- Rear end of a servo motor. Depths from its front joint; x, y from the shaft axis, seen from the front.
- Terminal ring: 129.95 spigot, 3 long; O-ring 130 × 1.5; 3 mm dowel at (55.6, −43). Four M6 × 90 screws at (39, 62) and quarter turns, tips 11 ahead of the joint, 7 kN each.
- Bearing 52 × 15, from 61 deep.
- Brake: back face 57 deep, up to 99 across; four M5 from behind at 45° on a 76 circle. Leads pass round it.
- Resolver: 52.4 body, flange at 95; three M3 on a 63 circle, from 30°. Its lead, 3.5 thick, comes forward through the floor at (−13, 36).
- Cover: 88 pilot at 93; four M4 at 45° on a 110 circle.
- Connector plate 51 × 70, 70 above the axis; Ø18 lead holes at x −20, 69 deep, and x 20, 50 deep, each amid an O-ring 20 × 1.5 and four M3 on a 22 square.
- M4 earth screws at (2, 39), (−56, 4).
- Loads: 370 N, 22 N m.
- IP65; 100 °C; 3,000 yearly.

A deep cup with a hub on its floor suits die casting: from solid, most of the metal would become chips. A380 is cast with four slides, which form the outside and the raised connector seat.

The joint bore, bearing seat and brake face all open forward, so they can be turned in one clamping. That matters because the shaft runs in the bearing and the brake is bolted beside it. The resolver bore and cover pilot are turned from behind.

The cup is 130 mm across at its mouth and leaves about 15 mm round most of the brake for leads. Its floor is 4 to 6 mm thick, with ribs out to the wall and a boss under each brake screw. The lobes are cored from both ends, but each M6 screw keeps a whole seat, 79 mm deep.

The connector seat is milled flat. Each lead hole has an O-ring groove inside its four screws, and those M3 holes are blind, so no water path leads through them.

CAD program (CadQuery, mm):

```python
"""Rear shield. z runs forward along the shaft's axis and y is up; the front joint is at z = -107, and depths run from there toward -z."""

import math
import cadquery as cq

BODY_HALF, SIDE_R, DIP_R = 69, 170, 8
LOBE_R, LOBE_OFFSET, FLANK_DRAFT = 11.5, 34.5, 3
VALLEY, VALLEY_R = 71, 2
TOP_FLAT = 69.5
RING_REAR = -107
REAR_FACE = -200
BOSS_R = 7
REAR_BOSS_LENGTH = 16
SCREW_X, SCREW_Y = BODY_HALF - BOSS_R, LOBE_OFFSET + LOBE_R - BOSS_R
PAD_WIDTH, PAD_FRONT, PAD_REAR, PAD_SEAT, PAD_R = 70, -141, -192, 70, 2
STOCK, DRAFT, CORE_DRAFT, LEAD_IN = 0.6, 1, 2, 0.3
PILOT_PLAY = 0.05
JOINT_D = 134
CORD_ROOM = 1.15
CORD_WIDTH = 2
RING_SPIGOT = 3
DOWEL_AT = (55.6, -43)
DOWEL_HOLE_D = 3.3
DOWEL_OUT = 4
RIB = 3
LOBE_CORE_D = 7.4
LOBE_CORE_AT = (63.7, 33.3)
TOP_CORE_D = 6
TOP_CORE_AT = (29, 65)
REAR_WALL, REAR_HUB_D, REAR_RIB_END = -196, 62, -178
PLATFORM_D, PLATFORM_FACE = 88, -202
COVER_CIRCLE = 110
PAD_MIDDLE = (PAD_FRONT + PAD_REAR) / 2
PAD_HOLE_END = 55
PAD_POCKETS, PAD_POCKET_SIZE, PAD_POCKET_FLOOR, PAD_RIB_D, PAD_RIB_Y = [(-26, -152.5), (26, -180.5)], (18, 12), 65, 8, 64.5
SEAT_CORE_AT, SEAT_CORE_END, SIGNAL_CORE_AT, SIGNAL_CORE_D = (62, 29.2), -162, (-21, 65.3), 4.5
CLEAR = {3: 3.4, 4: 4.5, 5: 5.5, 6: 6.6}
PITCH = {3: 0.5, 4: 0.7, 5: 0.8, 6: 1}
HEAD_BORE = 10.6
REAR_SCREW_SEAT = -186
SMALL_THREAD, SMALL_BOSS_D, SMALL_BOSS_END, LOW_BOSS_END = 9.5, 8.5, -186, -191
BOND_AT, EARTH_AT, PASSAGE_AT, PASSAGE_D = (-56, 4), (2, 39), (-13, 36), 8
STATOR_D = 130
REAR_BEARING, REAR_BEARING_FRONT = (25, 52, 15), -168  # 6205
REAR_BEARING_REAR = REAR_BEARING_FRONT - REAR_BEARING[2]
SHOULDER_D = 46
BRAKE_D = 94
BRAKE_BACK = -164
BRAKE_CIRCLE = 76
BRAKE_BOSS_D = 12
RESOLVER_D = 52.4
CLAMP_CIRCLE = 63
CLAMP_THREAD = 7.5
CLAMP_BOSS_D = 7
SIGNAL_AT = (-20, -176)
POWER_AT = (20, -157)
SOCKET_SCREWS = 22
SOCKET_BORE = 18
SOCKET_THREAD = 5.5
SOCKET_RING = 20


def around(radius, count, start=0.0):
    """Places at even steps on a circle."""
    angles = [math.radians(start + 360 * k / count) for k in range(count)]
    return [(radius * math.cos(a), radius * math.sin(a)) for a in angles]


def pinwheel(x, y):
    """One place in each quarter of the body."""
    return [(x, y), (-y, x), (-x, -y), (y, -x)]


TIE_SCREWS, REAR_SCREWS = pinwheel(SCREW_X, SCREW_Y), pinwheel(SCREW_Y, SCREW_X)
COVER_SCREWS, CLAMP_SCREWS = around(COVER_CIRCLE / 2, 4, 45), around(CLAMP_CIRCLE / 2, 3, 30)
BRAKE_SCREWS = around(BRAKE_CIRCLE / 2, 4, 45)
PAD_SCREWS = [(x + i * SOCKET_SCREWS / 2, z + k * SOCKET_SCREWS / 2) for x, z in (SIGNAL_AT, POWER_AT) for i in (-1, 1) for k in (-1, 1)]


def lean(length, degrees=DRAFT):
    """How far a drafted wall leans over a length."""
    return abs(length) * math.tan(math.radians(degrees))


def rotated(v, degrees):
    """A vector turned about the z axis."""
    c, s = math.cos(math.radians(degrees)), math.sin(math.radians(degrees))
    return cq.Vector(v.x * c - v.y * s, v.x * s + v.y * c)


def placed(tool, places):
    """Copies of a piece at all the places."""
    return cq.Workplane("XY").newObject([tool.val().moved(place) for place in places])


def upright(*points):
    """Places at (x, y) points, with no turn."""
    return [cq.Location((x, y, 0)) for x, y in points]


def quarters(start=0):
    """Four even turns about the shaft's axis."""
    return [cq.Location((0, 0, 0), (0, 0, 1), start + turn) for turn in (0, 90, 180, 270)]


def round_piece(points):
    """A round piece whose half section runs through (radius, z) points."""
    return cq.Workplane("XZ").polyline(points).close().revolve(360, (0, 0, 0), (0, 1, 0))


def tap_drill_depth(size, thread):
    """Depth of the full core diameter under a blind thread."""
    return thread + 2 * PITCH[size]


def blind_hole(d, depth, core_d=None, core_depth=None):
    """A drilled hole from z = 0 down, with the point of a 118 degree drill; with a core, a tapped one."""
    r, end = (core_d or d) / 2, core_depth or depth
    step = [(d / 2, -depth), (r, -depth)] if core_d else []
    return round_piece([(0, 0), (d / 2, 0), *step, (r, -end), (0, -end - r / math.tan(math.radians(59)))])


def tapped_hole(size, thread):
    return blind_hole(size, thread, size - PITCH[size], tap_drill_depth(size, thread))


def pin(d, z0, z1, degrees=CORE_DRAFT):
    """A drafted boss or core pin that is d across at z0 and narrows toward z1."""
    way = cq.Vector(0, 0, 1 if z1 > z0 else -1)
    return cq.Workplane(obj=cq.Solid.makeCone(d / 2, d / 2 - lean(z1 - z0, degrees), abs(z1 - z0), cq.Vector(0, 0, z0), way))


def oblong(a, a_d, b, b_d):
    """The section of a core: two circles and the tangents between them."""
    a, b = cq.Vector(*a), cq.Vector(*b)
    way = (b - a).normalized()
    swing = math.degrees(math.acos((a_d - b_d) / 2 / (b - a).Length))
    left, right = rotated(way, swing), rotated(way, -swing)
    a_left, a_right = a + left * (a_d / 2), a + right * (a_d / 2)
    b_left, b_right = b + left * (b_d / 2), b + right * (b_d / 2)
    return (
        cq.Sketch()
        .arc(a_left, a - way * (a_d / 2), a_right)
        .segment(a_right, b_right)
        .arc(b_right, b + way * (b_d / 2), b_left)
        .segment(b_left, a_left)
        .assemble()
    )


def core(shape, z0, z1, degrees=DRAFT):
    """A drafted core of any section, which narrows from z0 toward z1."""
    return cq.Workplane("XY", origin=(0, 0, z0)).placeSketch(shape).extrude(z1 - z0, taper=degrees)


def beside(screw, place):
    """A place given for the lobe at (x, y) with x > y > 0, carried over to the lobe of this screw."""
    x, y = place if abs(screw[0]) > abs(screw[1]) else place[::-1]
    return math.copysign(x, screw[0]), math.copysign(y, screw[1])


def rib(r0, r1, z0, z1):
    """A drafted rib along x that stands on the wall at z0."""
    half = RIB / 2 + lean(z1 - z0, CORE_DRAFT)
    return (
        cq.Workplane("YZ", origin=(r0, 0, 0))
        .polyline([(-half, z0), (half, z0), (RIB / 2, z1), (-RIB / 2, z1)])
        .close()
        .extrude(r1 - r0)
    )


def facing_rear(z, points):
    """Places for holes that enter from behind, at z."""
    return [cq.Location((x, y, z), (1, 0, 0), 180) for x, y in points]


def body(front, rear):
    """The body's outline, with its flat top, from front to rear."""
    crown, lobe = cq.Vector(BODY_HALF - SIDE_R, 0), cq.Vector(BODY_HALF - LOBE_R, LOBE_OFFSET)
    reach, far, near = lobe - crown, SIDE_R + DIP_R, LOBE_R + DIP_R
    swing = math.degrees(math.acos((far**2 + reach.Length**2 - near**2) / (2 * far * reach.Length)))
    dip = crown + rotated(reach.normalized(), -swing) * far
    dip_start = crown + (dip - crown).normalized() * SIDE_R
    dip_end = lobe + (dip - lobe).normalized() * LOBE_R
    dip_middle = dip + ((dip_start - dip) + (dip_end - dip)).normalized() * DIP_R
    flank = rotated(cq.Vector(0, 1), -FLANK_DRAFT)
    shoulder, way = lobe + flank * LOBE_R, rotated(flank, 90)
    crease = shoulder + way * ((VALLEY * math.sqrt(2) - shoulder.x - shoulder.y) / (way.x + way.y))
    summit = lobe + cq.Vector(LOBE_R, 0)
    lift = way * ((TOP_FLAT - BODY_HALF) / way.x)
    top_summit, top_shoulder = summit + lift, shoulder + lift
    top_middle = lobe + lift + (flank + cq.Vector(1, 0)).normalized() * LOBE_R

    outline = cq.Workplane("XY", origin=(0, 0, front)).moveTo(crease.x, -crease.y)
    for turn in (0, 90, 180, 270):

        def at(p, side=1):
            return rotated(cq.Vector(p.x, side * p.y), turn).toTuple()[:2]

        if turn == 90:
            outline = (
                outline.lineTo(*at(top_shoulder, -1))
                .threePointArc(at(top_middle, -1), at(top_summit, -1))
                .lineTo(*at(top_summit))
                .threePointArc(at(top_middle), at(top_shoulder))
            )
        else:
            outline = (
                outline.lineTo(*at(shoulder, -1))
                .threePointArc(at(summit, -1), at(dip_end, -1))
                .threePointArc(at(dip_middle, -1), at(dip_start, -1))
                .threePointArc(at(cq.Vector(BODY_HALF, 0)), at(dip_start))
                .threePointArc(at(dip_middle), at(dip_end))
                .threePointArc(at(summit), at(shoulder))
            )
        outline = outline.lineTo(*at(crease))
        if turn < 270:
            outline = outline.lineTo(*at(cq.Vector(crease.y, crease.x)))
    return (
        outline.close()
        .extrude(rear - front)
        .edges("|Z")
        .filter(lambda e: abs(math.hypot(e.Center().x, e.Center().y) - crease.Length) < 1e-4)
        .fillet(VALLEY_R)
    )


DOWEL_HOLE_DEPTH = DOWEL_OUT + 2


def chamfered(points, corners, size=LEAD_IN):
    """A turned contour with the listed corners chamfered."""
    out = []
    for k, point in enumerate(points):
        here = cq.Vector(*point)
        out += [(here + (cq.Vector(*points[n]) - here).normalized() * size).toTuple()[:2] for n in (k - 1, k + 1)] if k in corners else [point]
    return out


def beyond(cut, z):
    """All that lies between a turned contour and the plane z."""
    return round_piece([(cut[0][0], z), *cut, (cut[-1][0], z)])


RING_END = RING_REAR - RING_SPIGOT
REAR_SHOULDER_END, REAR_MOUTH_END = REAR_BEARING_REAR - 3, RING_END - 1
REAR_MOUTH_CUT = chamfered([(81, RING_REAR), (JOINT_D / 2, RING_REAR), (JOINT_D / 2, RING_REAR - CORD_ROOM), (STATOR_D / 2, RING_REAR - CORD_ROOM),
                            (STATOR_D / 2, REAR_MOUTH_END), (STATOR_D / 2 - 1.5, REAR_MOUTH_END)], (3,))
REAR_SEAT_CUT = chamfered([(BRAKE_D / 2, BRAKE_BACK), (REAR_BEARING[1] / 2, BRAKE_BACK), (REAR_BEARING[1] / 2, REAR_BEARING_REAR),
                           (SHOULDER_D / 2, REAR_BEARING_REAR), (SHOULDER_D / 2, REAR_SHOULDER_END - 1)], (1,), 0.5)
PLATFORM_CUT = chamfered([(RESOLVER_D / 2 - 2, PLATFORM_FACE), ((PLATFORM_D - PILOT_PLAY) / 2, PLATFORM_FACE), ((PLATFORM_D - PILOT_PLAY) / 2, REAR_FACE), (82, REAR_FACE)], (1,))
RESOLVER_CUT = chamfered([(RESOLVER_D / 2 + 1, PLATFORM_FACE), (RESOLVER_D / 2, PLATFORM_FACE), (RESOLVER_D / 2, REAR_SHOULDER_END), (SHOULDER_D / 2 - 1, REAR_SHOULDER_END)], (1,), 0.5)
LOBE_CORE_MEET, LOBE_WEB = (RING_REAR + REAR_FACE) / 2, 3


def on_pad(x, z, y):
    """A plane on the connector pad, with its z axis up."""
    return cq.Plane(origin=(x, y, z), xDir=(0, 0, 1), normal=(0, 1, 0))


def rear_shield_skin():
    """The outside of the rear shield with the connector plate's seat, which four slides form."""
    front, rear = RING_REAR + STOCK, REAR_FACE - STOCK
    boss_end, boss_d = REAR_FACE + REAR_BOSS_LENGTH, 2 * BOSS_R - 0.4
    boss = oblong(REAR_SCREWS[0], boss_d, (SCREW_Y, SCREW_X - 4), boss_d)
    pad = (
        cq.Workplane(on_pad(0, PAD_MIDDLE, TOP_FLAT - 1))
        .placeSketch(cq.Sketch().rect(PAD_FRONT - PAD_REAR, PAD_WIDTH).vertices().fillet(PAD_R))
        .extrude(PAD_SEAT + STOCK - TOP_FLAT + 1, taper=5)
    )
    return (
        body(front, rear)
        .union(placed(core(boss, rear, boss_end, 0), quarters()))
        .union(placed(core(boss, boss_end, boss_end + 2.5, 45), quarters()))
        .union(pin(PLATFORM_D + 2 * STOCK + 0.2, rear, PLATFORM_FACE - STOCK))
        .union(pad)
    )


def pad_cores():
    """One hole under each receptacle takes its leads. Two blind pockets and the leads of the outer screw holes core the casting out"""
    top = PAD_SEAT + STOCK + 1
    pocket = cq.Sketch().rect(*PAD_POCKET_SIZE).vertices().fillet(2)

    def places(points):
        return [cq.Location(on_pad(x, z, top)) for x, z in points]

    return [placed(pin(SOCKET_BORE - STOCK, 0, PAD_HOLE_END - top), places([SIGNAL_AT, POWER_AT])),
            placed(core(pocket, 0, PAD_POCKET_FLOOR - top, 4), places(PAD_POCKETS)),
            placed(pin(2.5, 0, -SOCKET_THREAD - 2), places([p for p in PAD_SCREWS if abs(p[0]) > POWER_AT[0]]))]


def head_cores():
    """The room for each rear screw's head, and the rear end of its hole."""
    seat = REAR_SCREW_SEAT - STOCK
    room = pin(HEAD_BORE - STOCK, REAR_FACE - STOCK, seat).union(pin(CLEAR[6], seat, LOBE_CORE_MEET - LOBE_WEB / 2, DRAFT))
    return [placed(room, upright(*REAR_SCREWS))]


def lobe_cores(end):
    """The cores that hollow the eight lobes from the front (1) or from the rear (-1). They leave a whole seat under the head of each rear screw."""
    start = (RING_REAR if end > 0 else REAR_FACE) + end * STOCK
    cores = [placed(pin(SIGNAL_CORE_D, start, PAD_REAR + 2), upright(SIGNAL_CORE_AT))] if end < 0 else []
    for screw in TIE_SCREWS + REAR_SCREWS:
        tip = LOBE_CORE_MEET + end * LOBE_WEB / 2 * (screw in TIE_SCREWS)
        top, top_core = screw[1] == SCREW_X, (math.copysign(TOP_CORE_AT[0], screw[0]), TOP_CORE_AT[1])
        if end < 0 and screw in REAR_SCREWS:
            if top:
                cores.append(placed(pin(TOP_CORE_D, start, PAD_REAR), upright(top_core)))
            else:
                cores.append(placed(pin(TOP_CORE_D, start, SEAT_CORE_END, 0.8), upright(beside(screw, SEAT_CORE_AT))))
        elif top:
            wide = core(oblong(screw, LOBE_CORE_D, top_core, TOP_CORE_D), start, PAD_FRONT - 0.5 if end > 0 else PAD_REAR + 2)
            cores.append(wide.union(placed(pin(LOBE_CORE_D, start, tip, DRAFT), upright(screw))))
        else:
            cores.append(core(oblong(screw, LOBE_CORE_D, beside(screw, LOBE_CORE_AT), LOBE_CORE_D - 0.4), start, tip))
    return cores


def rear_shield_casting():
    """A deep cup round the brake; its floor carries the hub for the fixed bearing and the resolver."""
    front, back, tip = RING_REAR + STOCK, PLATFORM_FACE - STOCK, BRAKE_BACK + STOCK
    wall, hub, seat, throat = STATOR_D / 2 - STOCK + 0.3, REAR_HUB_D / 2, REAR_BEARING[1] / 2 - STOCK, SHOULDER_D / 2 - STOCK
    room = [(0, front), (wall, front), (wall - lean(REAR_WALL - front, 0.8), REAR_WALL), (hub + lean(REAR_WALL - tip, 1.5), REAR_WALL), (hub, tip), (0, tip)]
    middle, pilot = (REAR_BEARING_REAR + REAR_SHOULDER_END) / 2, RESOLVER_D / 2 - STOCK
    bore = [(0, tip), (seat + 0.3, tip), (seat - 0.3, REAR_BEARING_REAR + STOCK), (throat + 0.2, REAR_BEARING_REAR + STOCK), (throat, middle),
            (throat + 0.2, REAR_SHOULDER_END - STOCK), (pilot - 0.3, REAR_SHOULDER_END - STOCK), (pilot + 0.3, back), (0, back)]
    root = REAR_WALL - 1
    pad_ribs = upright((SIGNAL_AT[0] + SOCKET_SCREWS / 2, PAD_RIB_Y), (POWER_AT[0] - SOCKET_SCREWS / 2, PAD_RIB_Y))
    shield = (
        rear_shield_skin()
        .cut(round_piece(room).edges("<Z").fillet(1.5))
        # ribs, bosses and cores
        .union(placed(rib(hub - 1, wall, root, REAR_RIB_END), quarters(45)))
        .union(placed(rib(hub - 1, BRAKE_CIRCLE / 2, root, tip), quarters(45)))
        .union(placed(pin(PAD_RIB_D, root, PAD_FRONT, DRAFT), pad_ribs))  # so that the receptacles' screws stay blind
        .union(placed(pin(BRAKE_BOSS_D, root, tip, 1.5), upright(*BRAKE_SCREWS)))
        .union(placed(pin(SMALL_BOSS_D, root, SMALL_BOSS_END), upright(*COVER_SCREWS, BOND_AT)))
        .union(placed(pin(SMALL_BOSS_D, root, LOW_BOSS_END), upright(EARTH_AT)))
        .union(placed(pin(CLAMP_BOSS_D, root, LOW_BOSS_END), upright(*CLAMP_SCREWS)))
        .cut(round_piece(bore))
        .cut(placed(pin(PASSAGE_D + 1, back, REAR_WALL + 2, 3), upright(PASSAGE_AT)))
        .cut(placed(pin(CLEAR[5] - 0.3, tip, middle, 1.5), upright(*BRAKE_SCREWS)))
        .cut(placed(pin(CLEAR[5] - 0.3, back, middle, 1.5), upright(*BRAKE_SCREWS)))
    )
    for steel in (*lobe_cores(1), *lobe_cores(-1), *head_cores(), *pad_cores()):
        shield = shield.cut(steel)
    return shield


shield = (
    rear_shield_casting()
    .cut(beyond(REAR_MOUTH_CUT, RING_REAR + 2))
    .cut(beyond([*REAR_SEAT_CUT, (0, REAR_SEAT_CUT[-1][1])], BRAKE_BACK + 2))
    .cut(beyond(PLATFORM_CUT, PLATFORM_FACE - 2))
    .cut(beyond(RESOLVER_CUT, PLATFORM_FACE - 2))
)

# the plate's seat is milled flat and left bare
shield = shield.cut(
    cq.Workplane(on_pad(0, PAD_MIDDLE, PAD_SEAT)).box(PAD_FRONT - PAD_REAR + 2, PAD_WIDTH + 2, 2, centered=(True, True, False))
)
for socket in (SIGNAL_AT, POWER_AT):
    seat = on_pad(*socket, PAD_SEAT)
    shield = shield.cut(cq.Workplane(seat).circle(SOCKET_BORE / 2).extrude(PAD_HOLE_END - PAD_SEAT))
    shield = shield.cut(cq.Workplane(seat).circle(SOCKET_RING / 2 + CORD_WIDTH).circle(SOCKET_RING / 2).extrude(-CORD_ROOM))
shield = shield.cut(placed(tapped_hole(3, SOCKET_THREAD), [cq.Location(on_pad(*p, PAD_SEAT)) for p in PAD_SCREWS]))

shield = shield.cut(placed(blind_hole(DOWEL_HOLE_D, DOWEL_HOLE_DEPTH), [cq.Location((*DOWEL_AT, RING_REAR))]))

rear = cq.Workplane("XY", origin=(0, 0, REAR_FACE))
platform = cq.Workplane("XY", origin=(0, 0, PLATFORM_FACE))
shield = (
    shield.cut(rear.pushPoints(REAR_SCREWS).circle(HEAD_BORE / 2).extrude(REAR_SCREW_SEAT - REAR_FACE, combine=False))
    .cut(rear.pushPoints(REAR_SCREWS).circle(CLEAR[6] / 2).extrude(RING_REAR - REAR_FACE, combine=False))
    .cut(platform.pushPoints(BRAKE_SCREWS).circle(CLEAR[5] / 2).extrude(RING_REAR - PLATFORM_FACE, combine=False))
    .cut(placed(tapped_hole(4, SMALL_THREAD), facing_rear(REAR_FACE, [*COVER_SCREWS, BOND_AT])))
    .cut(placed(tapped_hole(3, CLAMP_THREAD), facing_rear(PLATFORM_FACE, CLAMP_SCREWS)))
    .cut(platform.pushPoints([EARTH_AT]).circle(4 / 2).extrude(RING_REAR - PLATFORM_FACE, combine=False))
)

result = shield
```
